- Foot of a plug-in sensing head on a toy quadcopter. Users take it off and put it on by hand, one way round only.
- Datum: centre of the port's floor in the craft's shell; y to the rear, z up.
- Port: 29.3 x 36.8 mm, corner radius 11.15 mm. Its floor is 1 mm thick, with slots at the two long sides, 8.2 mm wide at +x and 5.6 mm at −x; the edge to catch under is 14.6 mm from the centre, and from there the underside rises outward at 15 degrees. A peg, 3 mm thick and 4.5 mm high, stands on the floor at (0, −8.5), and the head's lead comes up through a 17 mm square hatch at (0, 7.5).
- Head: its flat foot, 19.6 mm wide, sits at z = 10.7 and reaches from y = −9.3 to 13.2. Screws of 1.7 mm rise into it at (6, −4.5) and (−6, 9.1). Its socket, 6 x 3.5 mm, faces down at (3, 9.1).
- Ahead of y = −9.5 the head's underside is 2.3 mm higher; no gap may show there.
- Load: the craft, 2 N, picked up by the head.

Fingers must free the hooks, so the neck's own sides become the springs. It is a hollow ABS foot with 1 mm walls. At the bottom it fits the port with 0.15 mm a side; above, it leans in at 17 degrees towards the head.

On each long side two slits cut a tab free, about 7.5 mm wide and joined only at the top. Three ribs give the fingers a grip. The barb stands 1 mm proud and catches about 0.9 mm under the floor. Snapping in strains the tab by about 1.1% (1.5 × 1 × 0.9 / 10.9²). Fingers press nearer its root and strain it more, so repeated release is to be tested. The barbs' tops are raked 15 degrees, so a pull draws them further under the floor. One barb is about 7.4 mm wide and the other 5.2 mm, so the head can't go in backwards.

The roof has holes for the two screws and the socket, and a raised pad closes the gap at the front. A solid pad would make 3.2 mm of plastic with the roof, over three times the wall, and would sink and cool slowly, so the pad is cored from below to 1 mm walls. The moulding core forms this pocket and the slits, without slides.

The model, in FreeCAD:

```python
"""Head neck. The origin lies 17 under the port's floor and 0.5 ahead of the port's centre."""

import math

import FreeCAD as App
import Part
from FreeCAD import Vector

SEAM = 85  # the shell's seam, z = 0 here, above the ground
WALL = 1
DRAFT = 1
RIB_DRAFT = 0.5
CLEAR_D = 1.9
PORT_W, PORT_L, PORT_R, PORT_Y, PORT_FLOOR = 29.3, 36.8, 11.15, 0.5, 17
THIN = 1  # wall of the small housings
HEAD_Z = 123.5
HEAD_H = 16.4
HEAD_JOINT = -9
WAIST_W, WAIST_L, WAIST_BOTTOM = 19.6, 26.4, -10.8
BEZEL_STEP = 0.3
HEAD_SCREWS = ((6, -4), (-6, 9.6))
HEAD_SOCKET_AT = (3, 9.6)
HEAD_SOCKET_W = 6
HEAD_SOCKET_L = 3.5
NECK_SLOPE, NECK_FOOT = 17, 18.3
TAB_W, TAB_SLIT, TAB_RIBS = 7.6, 1, (22.5, 24.5, 26.5)
HOOKS = ((0, TAB_W), (180, 5))  # bearing and width: unlike, so that the head goes in one way only
BARB, BARB_RAKE, BARB_TOP = 1, 15, PORT_FLOOR - WALL - 0.3  # the raked barb draws itself in under a pull


def lean(height, angle=DRAFT):
    return abs(height) * math.tan(math.radians(angle))


def rib(x0, x1, y0, y1, root, tip, draft=RIB_DRAFT):
    """A rib or pocket, x0 to x1 by y0 to y1 at its tip and thicker towards its root."""
    ends = []
    for z, g in ((root, lean(tip - root, draft)), (tip, 0)):
        points = [Vector(x0 - g, y0 - g, z), Vector(x1 + g, y0 - g, z), Vector(x1 + g, y1 + g, z), Vector(x0 - g, y1 + g, z)]
        ends.append(Part.makePolygon(points + points[:1]))
    return Part.makeLoft(ends, True, True)


def rounded_rectangle(width, length, radius, z):
    """A wire at height z, centred on the port."""
    x, y = width / 2 - radius, length / 2 - radius
    arcs = [
        Part.makeCircle(radius, Vector(sx * x, PORT_Y + sy * y, z), Vector(0, 0, 1), start, start + 90)
        for sx, sy, start in ((1, 1, 0), (-1, 1, 90), (-1, -1, 180), (1, -1, 270))
    ]
    edges = []
    for i, arc in enumerate(arcs):
        edges += [Part.makeLine(arcs[i - 1].Vertexes[-1].Point, arc.Vertexes[0].Point), arc]
    return Part.Wire(edges)


def port_outline(grow, z):
    return rounded_rectangle(PORT_W + 2 * grow, PORT_L + 2 * grow, PORT_R + grow, z)


def corners():
    return [(sx, sy) for sx in (1, -1) for sy in (1, -1)]


def prism(points, half_width):
    """A profile of (x, z) points, extruded half_width each way along y."""
    wire = Part.makePolygon([Vector(x, -half_width, z) for x, z in points + points[:1]])
    return Part.Face(wire).extrude(Vector(0, 2 * half_width, 0))


def at_bearing(shape, bearing):
    """Turns a shape about the port's centre."""
    return shape.rotated(Vector(0, 0, 0), Vector(0, 0, 1), bearing).translated(Vector(0, PORT_Y, 0))


def head_socket_hole(wide_end, narrow_end):
    """The opening under the head's socket."""
    x, y = HEAD_SOCKET_W / 2 + 0.3, HEAD_SOCKET_L / 2 + 0.3
    return rib(-x, x, -y, y, wide_end, narrow_end, DRAFT).translated(Vector(*HEAD_SOCKET_AT, 0))


def neck_body(inset=0.0):
    top = HEAD_Z + WAIST_BOTTOM - SEAM - inset
    grow = -0.15 - inset
    foot = port_outline(grow, NECK_FOOT)
    slope = Part.makeLoft([foot, port_outline(grow - lean(top - NECK_FOOT, NECK_SLOPE), top)], True, True)
    plug = Part.Face(foot).extrude(Vector(0, 0, PORT_FLOOR - NECK_FOOT - 4 * inset))
    return slope.fuse(plug).removeSplitter()


def tab_slits():
    face, top = PORT_W / 2 - 0.15, HEAD_Z + WAIST_BOTTOM - SEAM - THIN - 0.1
    return [
        rib(
            *sorted((sx * (face - 4.4), sx * (face + 1))),
            *sorted((sy * TAB_W / 2, sy * (TAB_W / 2 + TAB_SLIT))),
            BARB_TOP - 3,
            top,
        ).translated(Vector(0, PORT_Y, 0))
        for sx, sy in corners()
    ]


def waist_pad(inset, z, height):
    """The part of the waist ahead of the head's joint, drafted upwards from z."""
    g = lean(height)
    ends = [
        rounded_rectangle(WAIST_W - 2 * i, WAIST_L - 2 * i, 6 - i, level)
        for i, level in ((inset, z), (inset + g, z + height))
    ]
    front = rib(-20, 20, -20, HEAD_JOINT + 0.1 - inset - g, z, z + height, DRAFT)
    return Part.makeLoft(ends, True, True).common(front)


def make_head_neck():
    """Plugs into the port; pressing the two ribbed tabs frees its hooks."""
    face, top = PORT_W / 2 - 0.15, HEAD_Z + WAIST_BOTTOM - SEAM
    tip = BARB_TOP + lean(BARB - 0.1, BARB_RAKE)
    hook = [
        (face - THIN - 0.08, NECK_FOOT + 0.3),
        (face - THIN, BARB_TOP - 2.2),
        (face - 0.2, BARB_TOP - 2.2),
        (face + BARB, tip - 0.5),
        (face + BARB, tip),
        (face + 0.1, BARB_TOP),
        (face, BARB_TOP),
        (face, PORT_FLOOR),
        (face - 0.5, NECK_FOOT + 0.3),
    ]
    grips = []
    for z in TAB_RIBS:
        x = face - lean(z - NECK_FOOT, NECK_SLOPE)
        out = x + lean(1.2, NECK_SLOPE)
        grips.append(prism([(x - 0.3, z), (x - 0.3, z - 1.2), (out, z - 1.2), (out, z)], TAB_W / 2 - 0.3))

    neck = neck_body()
    neck = neck.makeFillet(0.6, [e for e in neck.Edges if e.CenterOfMass.z > top - 0.01])
    neck = neck.cut(neck_body(THIN))
    added = [at_bearing(grip, bearing) for bearing in (0, 180) for grip in grips]
    for bearing, width in HOOKS:
        added.append(at_bearing(prism(hook, width / 2 + 0.1), bearing))
    neck = neck.fuse(added).removeSplitter()
    neck = neck.cut(tab_slits())

    # pad that closes the gap under the head's front
    pad_height = -WAIST_BOTTOM - HEAD_H / 2 - BEZEL_STEP - 0.1
    neck = neck.fuse(waist_pad(0, top, pad_height)).removeSplitter()
    # cores the pad from 0.1 under the roof, and leaves walls of THIN
    neck = neck.cut(waist_pad(THIN, top - THIN - 0.1, pad_height + 0.1))

    for x, y in HEAD_SCREWS:
        neck = neck.cut(Part.makeCylinder(CLEAR_D / 2, 2, Vector(x, y, top - 2)))
    neck = neck.cut(head_socket_hole(top - THIN - 0.1, top + 0.1))
    return neck.removeSplitter()


result = make_head_neck()
Part.show(result)
```
